Design the inboard half of a closed gearbox for a toy robot's wheel, which stalls at 0.05 N m. Datum: axle centre in the joint, x toward the motor, depth inboard. The other half spans x -10.5 to 26 and y ±11.25, and its neck, 22.3 mm across, runs on round the motor to x 37.5; it has 1.6 mm sockets at (-7.5, ±8.2), and 1.7 mm screws at (23.2, ±5.6) reach depth 4.3. A turning 2 mm axle pin ends at depth 7.7, under a gear at 1.4. A fixed 2 mm pin at x 11 ends at 6.9; its crown gear, underside 4.1, is pushed inboard 6.6 to 7.7 mm beyond the pin. The motor, 20 mm with 15 mm flats and a 6 mm nose, starts at x 26.1. A strap catches at x 30, 8.6 mm off the motor's axis, in a 5.6 mm window. A wire 2.6 to 2.8 mm thick crosses at (20.6, 8.75) or (20.6, -8.75), by the side of the robot that the gearbox is on, and one of 1.2 mm at x -12.9, depth 2.6. The mounting face, at depth 9.3, is stuck to a board with 1.5 mm of foam between. Yearly need: 40,000.

One moulding has to locate two pins, a motor and the other half, so I choose injection-moulded ABS with 1.3 mm walls round the gears, 1.05 to 1.1 mm round the motor, and 0.6 degrees of draft. Everything inside opens toward the joint.

Two 4.2 mm bosses carry the pins. The axle's bore is 2.1 mm, for running play, and its boss ends 0.15 mm below the gear. The fixed pin's bore is 1.97 mm, a light push fit. Both bores are blind, so the pins can't come out inboard.

The motor pinion pushes the crown gear down off centre. A 1 mm rib under the mesh, level with the pin's boss, keeps it from tilting.

Blocks left in the gear room take the screws, in 1.4 mm pilots, and the thick wire, in one of two 3.2 mm holes that narrow to 3 mm. Two 1.5 mm pegs locate the other half. The neck holds the motor with 0.05 mm of play, and a 1.6 mm lug with a ramp takes the strap. The lug stands 0.9 mm past the mounting face, which leaves 0.6 mm to the board. An eye with a 2.6 mm hole at the front takes the thin wire.

The part in CadQuery (millimetres):

```python
"""Inner shell. Origin on the axle in the joint, X toward the motor, Z outward: a depth inboard is a negative Z."""

import math
import cadquery as cq

DRAFT, FLOOR_R = 0.6, 0.4
CASE_FRONT, CASE_REAR, CASE_H, CASE_HALF, CASE_R, CASE_WALL, CASE_EDGE = 10.5, 26, 22.5, 9.3, 5, 1.3, 0.8
NECK_END, NECK_R, NECK_FLAT = 37.5, 11.15, 8.6
EYE_L, EYE_W, EYE_T, EYE_X, EYE_Z, EYE_D = 4.8, 4.8, 2.6, -12.9, -2.6, 2.6
LUG_X, LUG_L, LUG_W, LUG_H = 30, 4, 5, 1.6
CROSS_X, CROSS_Y, CROSS_D = 20.6, 8.75, 3
CASE_SCREW_X = 23.2
CASE_SCREW_Y = 5.6
PEG_X, PEG_Y, PEG_D, PEG_H = -7.5, 8.2, 1.5, 2
PIN_D = 2
PIN_Z = -6.9
PIN_BOSS_D = 4.2
PIN_PRESS = 0.03
AXLE_Z = -7.7
AXLE_FLOAT = 0.1
RUN = 0.1
MODULE = 0.5
TEETH = dict(motor=(9, 27), first=(11, 33), second=(16, 28), third=(11, 33))  # pinion and wheel of each stage
CENTRES = MODULE * sum(TEETH["first"]) / 2
CROWN_Z = -4.1
CROWN_IN = 6.6
CROWN_SEAT, STEADY_T = CROWN_Z - 0.05, 1  # the pinion's thrust keeps the crown gear on its boss and on a rib under the mesh
SECOND_Z = -1.4
END_PLAY = 0.15
SMALL_SCREW = 1.7
PILOT = 0.8  # of the screw's diameter
MOTOR_D = 20
MOTOR_FLATS = 15
NOSE_D = 6


def rect(x0, x1, y0, y1, z=0, r=0):
    outline = cq.Sketch().rect(x1 - x0, y1 - y0)
    if r:
        outline = outline.vertices().fillet(r)
    return cq.Workplane(origin=((x0 + x1) / 2, (y0 + y1) / 2, z)).placeSketch(outline)


def discs(d, z=0, spots=((0, 0),)):
    return cq.Workplane(origin=(0, 0, z)).pushPoints(spots).circle(d / 2)


def pair(x, y):
    return [(x, y), (x, -y)]


CASE_FLOOR = CASE_HALF - CASE_WALL
CASE_SCREWS, CROSS_HOLES, PEGS = pair(CASE_SCREW_X, CASE_SCREW_Y), pair(CROSS_X, CROSS_Y), pair(PEG_X, PEG_Y)
SEAT_PLAY = 0.05  # round the motor


def case_outline(inset):
    outline = (
        cq.Sketch()
        .rect(CASE_FRONT + CASE_REAR - 2 * inset, CASE_H - 2 * inset)
        .vertices("<X")
        .fillet(CASE_R - inset)
    )
    return cq.Workplane(origin=((CASE_REAR - CASE_FRONT) / 2, 0, 0)).placeSketch(outline)


def gear_room():
    """The room for the gears, less the blocks for screws, cross holes and pegs."""
    block_x, block_y = CROSS_X - CROSS_D / 2 - 1, CASE_SCREW_Y - 2.2
    blocks = (
        cq.Workplane()
        .polyline([
            (block_x, CASE_H),
            (block_x, CROSS_Y - 1.2),
            (CASE_SCREW_X - 1, block_y),
            (CASE_REAR, block_y),
            (CASE_REAR, CASE_H),
        ])
        .close()
        .extrude(-1)
        .union(rect(-CASE_FRONT - 2, PEG_X + 1.7, PEG_Y - 1.7, CASE_H, r=1.6).extrude(-1))
        .mirror("XZ", union=True)
    )
    return case_outline(CASE_WALL).extrude(-1).cut(blocks).faces(">Z").wires().val()


def pocket(outline, depth):
    """The core of a moulded pocket, drafted and rounded at its floor."""
    floor = outline.offset2D(-depth * math.tan(math.radians(DRAFT)), "intersection")[0]
    core = cq.Solid.makeLoft([outline, floor.moved(cq.Location((0, 0, -depth)))])
    return cq.Workplane(obj=core).faces("<Z").edges().fillet(FLOOR_R)


def neck(radius, flat, start, end):
    """Half of a round barrel along X with a flat on it."""
    barrel = cq.Workplane("YZ").circle(radius).extrude(2 * end, both=True)
    return rect(start, end, -CASE_H, CASE_H).extrude(-flat, taper=DRAFT).intersect(barrel)


def half_shell():
    """The case and the neck, below the joint."""
    # the lug, with a ramp for the strap
    root, top = -(NECK_FLAT - 0.5), -(NECK_FLAT + LUG_H)
    lug = (
        cq.Workplane("XZ")
        .polyline([
            (LUG_X, root),
            (LUG_X + LUG_L, root),
            (LUG_X + LUG_L, -NECK_FLAT),
            (LUG_X + LUG_L / 3, top),
            (LUG_X, top),
        ])
        .close()
        .extrude(LUG_W / 2, both=True)
    )
    nose = cq.Workplane("YZ", origin=(CASE_REAR, 0, 0)).circle(NOSE_D / 2 + SEAT_PLAY).extrude(2 * CASE_WALL, both=True)
    return (
        case_outline(0)
        .extrude(-CASE_HALF, taper=DRAFT)
        .faces("<Z")
        .edges()
        .fillet(CASE_EDGE)
        .union(neck(NECK_R, NECK_FLAT, CASE_REAR - 1, NECK_END))
        .union(lug)
        .cut(pocket(gear_room(), CASE_FLOOR))
        .cut(neck(MOTOR_D / 2 + SEAT_PLAY, MOTOR_FLATS / 2 + SEAT_PLAY, CASE_REAR, NECK_END + 1))
        .cut(nose)
        .cut(discs(CROSS_D + 0.2, 0, CROSS_HOLES).extrude(-CASE_HALF, taper=DRAFT))
    )


def make_inner_shell():
    eye_z = EYE_Z + EYE_T / 2
    eye = rect(-CASE_FRONT - EYE_L, 0.8 - CASE_FRONT, -EYE_W / 2, EYE_W / 2, eye_z, r=0.6).extrude(-EYE_T, taper=DRAFT)
    eye_root = rect(-CASE_FRONT - 0.1, 0.8 - CASE_FRONT, -EYE_W / 2, EYE_W / 2, eye_z).extrude(-eye_z, taper=2)
    shell = half_shell().union(eye).union(eye_root).cut(discs(EYE_D, 0, [(EYE_X, 0)]).extrude(-CASE_HALF))

    # the axle's bearing, the seat of the gear pin, and the rib that steadies the crown gear
    for x, top, bore, floor in (
        (0, SECOND_Z - END_PLAY, PIN_D + RUN, AXLE_Z - AXLE_FLOAT),
        (CENTRES, CROWN_SEAT, PIN_D - PIN_PRESS, PIN_Z),
    ):
        shell = (
            shell.union(discs(PIN_BOSS_D, -CASE_FLOOR, [(x, 0)]).extrude(CASE_FLOOR + top, taper=DRAFT))
            .cut(discs(bore, floor, [(x, 0)]).extrude(-floor))
            .cut(discs(bore + 0.5, top, [(x, 0)]).extrude(-0.3, taper=45))
        )
    steady = rect(CENTRES + CROWN_IN, CASE_REAR - CASE_WALL / 2, -STEADY_T / 2, STEADY_T / 2, -CASE_FLOOR)
    return (
        shell.union(steady.extrude(CASE_FLOOR + CROWN_SEAT, taper=DRAFT))
        .union(discs(PEG_D, 0, PEGS).extrude(PEG_H, taper=3))
        .cut(discs(PILOT * SMALL_SCREW + 0.05, 0, CASE_SCREWS).extrude(-(CASE_FLOOR - 1), taper=DRAFT))
    )


result = make_inner_shell()
```
